Needed: the hub of a roller lever inside a pallet mover's fork, 400 a year. The lever swings 55° at each lift, near the floor and without greasing.

Measured from the middle of the hub, along its axis:

- A fixed 20 mm pin runs through it, in two flanged bushes: 23 outside, 20 long in the hub, flanges 1.5 thick.
- The fork's inner faces stand 72 to each side.
- Two lever plates, 12 thick, are centred 58 to each side and welded on; they are bored to suit the hub. They bring in 23 kN together.
- Between the plates a flat yoke swings over the hub; at its nearest it is 16 from the axis.

The yoke limits the outside: a 30 mm tube has a radius of 15 and clears it by about 1 mm. A 23 mm seat leaves 3.5 mm of wall.

That is enough because the tube hardly works. Each plate spans 52 to 64 from the middle, and each bush 50 to 70, so the force goes straight through the wall into the bush. The tube only holds the plates apart and in line. The bushes bear 23,000 / (2 × 20 × 20) = 29 MPa.

At 140 long, with both flanges on, it leaves 0.5 of play at each end.

I saw it from thick-walled S355 tube, which welds well to the plates. The bore is reamed to 23 after welding, since the heat draws it out of round, and both mouths get a 0.5 lead-in for pressing.

The part in build123d (millimetres):

```python
"""Pivot tube."""

from functools import cache
from math import acos, sin, tan
from build123d import *

LEAD_IN = 0.5
FORK_WIDTH = 180
FORK_SHEET = 6
STIFFENER = (900, 44, 12)
LINK_PLAY = 0.5
TUBE = 30
BUSH = 23
BUSH_FLANGE = (30, 1.5)
FORK_INSIDE = FORK_WIDTH / 2 - FORK_SHEET
TUBE_LENGTH = 2 * (FORK_INSIDE - STIFFENER[2] - BUSH_FLANGE[1] - LINK_PLAY)


def rounded(corners):
    """A polygon; a corner with a third number is rounded to that radius."""
    edges, ends = [], []
    for before, corner, after in zip([corners[-1], *corners], corners, [*corners[1:], corners[0]]):
        at = Vector(*corner[:2])
        if len(corner) < 3:
            ends.append((at, None, at))
            continue
        u, v = ((Vector(*p[:2]) - at).normalized() for p in (before, after))
        half = acos(u.dot(v)) / 2
        ends.append((at + u * (corner[2] / tan(half)), at + (u + v).normalized() * (corner[2] / sin(half) - corner[2]), at + v * (corner[2] / tan(half))))
    for (start, middle, end), following in zip(ends, [*ends[1:], ends[0]]):
        if middle is not None:
            edges.append(Edge.make_three_point_arc(start, middle, end))
        if (following[0] - end).length > 1e-6:
            edges.append(Edge.make_line(end, following[0]))
    face = Face(Wire(edges))
    return face if face.normal_at().Z > 0 else -face


def discs(diameter, places):
    return [Face(Wire.make_circle(diameter / 2, Plane((*at, 0)))) for at in places]


def prism(faces, start, end, on=Plane.XY, mode=Mode.ADD):
    """Extrudes sketch faces between two heights above a plane."""
    faces = faces if isinstance(faces, list) else [faces]
    extrude([on.offset(start) * face for face in faces], amount=end - start, dir=on.z_dir, mode=mode)


def boss(diameter, start, end, places=((0, 0),), on=Plane.XY):
    prism(discs(diameter, places), start, end, on)


def seat(diameter, start, end, places=((0, 0),), on=Plane.XY):
    """A reamed hole with a lead-in at both mouths."""
    radius, mouth = diameter / 2, diameter / 2 + LEAD_IN
    for at in places:
        plane = Plane(on.from_local_coords(at), on.x_dir, on.z_dir)
        half = rounded([(0, start), (mouth, start), (radius, start + LEAD_IN), (radius, end - LEAD_IN), (mouth, end), (0, end)])
        revolve(plane * (Plane.XZ * half), Axis(plane.origin, plane.z_dir), mode=Mode.SUBTRACT)


@cache
def make_pivot_tube():
    """Holds the lever's two arms, each right over a bush, so that it takes neither bending nor torque."""
    with BuildPart() as tube:
        boss(TUBE, -TUBE_LENGTH / 2, TUBE_LENGTH / 2)
        seat(BUSH, -TUBE_LENGTH / 2, TUBE_LENGTH / 2)
    return tube.part


result = make_pivot_tube()
```
